The open end of a robot's elbow drum needs a cover that keeps dust out and comes off for work on the cables inside. The drum's end face is 128.2 mm across with a 120 mm bore; in that bore, 1.2 to 3.8 mm below the face, lies a groove of 123.2 mm for an O-ring of 2 mm cord, with a sloped lead-in above it that opens to 124.1 mm at the face, and two M3 threads wait 17 mm below the face on a 106 mm circle. A bought sealing plug for an 18 mm hole, with a 24 mm head, goes in the middle, people may brush against the outside, and 100 are needed a year.

The cover carries no load, but it must seal and feel smooth. It is round all over, so at 100 a year it is turned from 6061 bar without a tool of its own, drilled and powder coated. The spigot, its step and the face that bears on the drum are masked: 0.08 mm of powder all round would make the spigot 120.06 mm, too big for its bore.

A 119.9 mm spigot goes 6 mm into the bore, centres the cap and squeezes the O-ring: the gap is 1.65 mm for a 2 mm cord, about 17%. Above it a step of 123 mm, 1.2 mm deep, pushes the ring past the lead-in and down into its groove.

Outside, a shallow dome rises 9 mm, with a flat of 26 mm for the plug's head and a broken edge at the rim. The inside is hollowed to leave 3.3 to 4.3 mm of wall under the dome and 3 mm round the spigot. Two countersunk M3 screws sit just below the dome's surface, so nothing stands out. Their holes lie inside the O-ring, so they are set with sealant under the heads.

CAD program (build123d, mm):

```python
"""Elbow drum cap."""

import math
from types import SimpleNamespace as Sizes
from build123d import *

FIT = 0.05  # play of a pilot, on the diameter, off the shaft
LEAD = 0.5  # lead-in chamfer
EDGE = 0.4  # chamfer on cut edges that a hand meets
TURN_GAP = 0.5  # between faces that turn against each other
DRAFT = math.tan(math.radians(1.1))
CLEAR = {2: 2.4, 2.5: 2.9, 3: 3.4, 4: 4.5, 5: 5.5, 6: 6.6, 8: 9, 10: 11}
SUNK_HEAD = 2.24  # ISO 10642 head over its thread
BEARING_LIP = 2
BRAKE_EAR = 2
RING_T = 3
READER_T = 2.5
READ_GAP = 0.5
BOARD_T = 1.6
BOARD_ROOM = 12
GUARD_T = 3
PLUG_HOLE = 18
PLUG_HEAD = 24
CUP_PILOT = 3


def drive_size(**given):
    """A joint size, with the stations of its parts along the axis."""
    s = Sizes(**given)
    s.top = s.retainer + s.band
    s.spokes = s.count
    s.collar = s.retainer + math.ceil(s.retainer_m + TURN_GAP)
    s.radial_z = (s.collar + s.top) / 2
    s.cup_z = -s.roller[2] - s.disc
    s.spline_z = s.cup_z - s.cup
    s.seal_z = s.spline_z + 1
    s.shield_z = s.spline_z - s.spline_w
    s.motor_z = s.shield_z - s.shield
    s.stack_z = s.motor_z - 1 - s.winding
    s.stack_end = s.stack_z - s.stack
    s.floor = s.stack_end - s.winding - s.winding_gap
    s.abutment = s.floor - BEARING_LIP
    s.rear = s.abutment - s.ball[2]
    s.board_z = s.rear - BRAKE_EAR - s.post
    s.ring_z = s.board_z + READER_T + READ_GAP
    s.shaft_end = s.ring_z + RING_T + TURN_GAP
    s.guard_z = s.board_z - BOARD_T - BOARD_ROOM
    s.tube_end = s.guard_z - GUARD_T
    s.clamp_z = s.cup_z - s.boss[2] - s.clamp
    s.pilot_z = CUP_PILOT - s.roller[2]
    s.motor_plug_r = (s.brake + s.pole) / 2 + 1
    s.brake_plug_r = s.brake / 2 + 7
    return s


MEDIUM = drive_size(
    name="Medium", od=116, body=71, retainer=7, band=19, count=8,
    roller=(60, 90, 13), seal=(70, 82, 5), inner_seal=(16, 25, 3), retainer_m=4, retainer_count=8, retainer_pcd=102, retainer_screw=12,
    hub=94, pocket=48, hub_floor=8, radial_m=4, radial_screw=16, face_m=5, face_pcd=80, face_screw=16, disc=3,
    gear=25, ratio=100, series="standard", teeth_d=63.5, cup=22, boss=(20, 40, 4), clamp=10, boss_m=6, boss_pcd=30, boss_screw=25,
    spline=85, spline_w=10, spline_m=4, spline_pcd=77, spline_count=12, spline_screw=25, shield=5,
    stator=70, stack=18, gap_d=51, rotor=40, rim=2, winding=5, winding_gap=2, ball=(25, 37, 7), shaft=(18, 23), tube=16, tube_bore=13, tail=(15, 21, 4),
    neck=80, mount_m=4, mount_pcd=88, mount_screw=16, flange=7, brake=56, brake_l=15, post=22, post_m=3, post_pcd=73,
    rings=(44, 32), board=92, inlet_r=40, outlet_r=31, core=2.2, lead=1.8, pole=4.5, plugs=5, sleeve=15,
    torque=1.25, amps=10, hold=1.3, gear_rated=67, rated=87, peak=157, speed=163,
    grams=Sizes(roller=(170, 130), gear=(181, 68, 171), motor=(161, 110, 115), brake=(170, 30)))
CAP_SPIGOT = 6
CAP_RIM = 4
GLAND = (1.6, 2.6)  # across and along, for a cap's O-ring
GLAND_LEAD = 1.2
ELBOW = Sizes(
    name="Elbow", drive=MEDIUM, od=130, offset=50, height=110, dome=-72, back=-55, gap=37, drive_z=82, end=132, end_dome=141, band=18,
    pillar=15, out_z=86, out_y=52, out_x=126, cable_way=(36, 3),
    neck=[(0, -61, 33, -32, 18, 2.4), (20, -66, 35, -45, 23, 2.4), (45, -70, 30, -51, 25, 2.4), (66, -76, 13, -53, 26, 2.3), (79, -84, 8, -54, 31, 2.1),
          (91, -97, 8, -56, 45, 2), (102, -106, 8, -58, 56, 2), (110, -108, 8, -58, 58, 2)],
    arm=[(10, -20, 56, 52, 120, 2.4), (35, -14, 62, 49, 126, 2.4), (62, 0, 68, 48, 127, 2.3), (85, 6, 80, 46, 128, 2.1), (110, 8, 94, 43, 130, 2), (126, 8, 96, 42, 130, 2)])
DOWN = (Align.CENTER, Align.CENTER, Align.MAX)


def outline(*corners, plane=Plane.XY):
    """A face through corners (u, v). A third value chamfers the corner or, if negative, rounds it; "arc" marks the middle of an arc."""
    points, marks = [Vector(c[0], c[1]) for c in corners], []
    for k, (corner, p) in enumerate(zip(corners, points)):
        size = corner[2] if len(corner) > 2 else 0
        if size == "arc" or not size:
            marks.append((p, size == "arc"))
            continue
        a, b = (points[k - 1] - p).normalized(), (points[(k + 1) % len(points)] - p).normalized()
        half = math.acos(a.dot(b)) / 2
        leg = size if size > 0 else -size / math.tan(half)
        middle = [(p - (a + b).normalized() * size * (1 / math.sin(half) - 1), True)] if size < 0 else []
        marks += [(p + a * leg, False), *middle, (p + b * leg, False)]
    edges = []
    for k, (p, middle) in enumerate(marks):
        q, bent = marks[(k + 1) % len(marks)]
        if not middle:
            edges.append(Edge.make_three_point_arc(p, q, marks[(k + 2) % len(marks)][0]) if bent else Edge.make_line(p, q))
    return plane * Face(Wire(edges))


def half(*corners):
    """Half the section of a round piece, from corners (diameter, z)."""
    return outline(*[(c[0] / 2, *c[1:]) for c in corners], plane=Plane.XZ)


def circle_of(pcd, count, z=0, start=0, under=False):
    """Places on a bolt circle, looking up, or down if under."""
    return [Rot(0, 0, start + 360 * k / count) * Pos(pcd / 2, 0, z) * Rot(180 * under, 0, 0) for k in range(count)]


def drill(places, d, depth):
    with Locations(*places):
        Cylinder(d / 2, depth, align=DOWN, mode=Mode.SUBTRACT)


def sink(places, m, depth, over=2):
    """Countersunk clearance holes; the places are the tops of the heads, and the cones run on so far over them."""
    mouths, rim = [at * Pos(0, 0, over) for at in places], SUNK_HEAD * m / 2 + over
    drill(mouths, CLEAR[m], depth + over)
    with Locations(*mouths):
        Cone(m / 2, rim, rim - m / 2, align=DOWN, mode=Mode.SUBTRACT)


def barrel_od(p, z, mid):
    return p.od - 2 * DRAFT * abs(z - mid)


def mouth(p):
    """Bore that centres a cap."""
    return p.od - 10


def lid_places(p, z):
    return circle_of(p.drive.hub + 12, 2, z, 90)


def dome_z(od, high, d):
    """Height of a cap's dome at the diameter d; its middle is flat."""
    rise, flat = high - CAP_RIM, PLUG_HEAD / 2 + 1
    radius = ((od / 2 - flat) ** 2 + rise**2) / (2 * rise)
    return high - radius + math.sqrt(radius**2 - (d / 2 - flat) ** 2)


def dome(p, od, high, ceiling, hole):
    """Section of a cap: it bears on z = 0 and its spigot goes below, with a step that pushes the O-ring past the lead-in."""
    flat, spigot, brim = PLUG_HEAD + 2, mouth(p) - 2 * FIT, od - 2 * EDGE
    step = spigot + 2 * GLAND[0] - 2 * FIT
    return half((hole, ceiling), (min(64, spigot - 22), ceiling), (spigot - 6, 1), (spigot - 6, -CAP_SPIGOT), (spigot, -CAP_SPIGOT, LEAD),
                (spigot, -GLAND_LEAD), (step, -GLAND_LEAD), (step, 0), (od, 0, LEAD), (od, CAP_RIM - EDGE),
                (brim, dome_z(od, high, brim)), (0.7 * od, dome_z(od, high, 0.7 * od), "arc"), (flat, high), (hole, high))


def lid_sizes(p):
    od, high = round(barrel_od(p, p.end, p.out_z), 1), p.end_dome - p.end
    return od, high, round(dome_z(od, high, p.drive.hub + 19) - 0.1, 1)


p = ELBOW

od, high, head = lid_sizes(p)
with BuildPart() as cap:
    revolve(dome(p, od, high, high - 4, PLUG_HOLE), Axis.Z)
    sink(lid_places(p, head), 3, head + 1)

result = cap.part
```
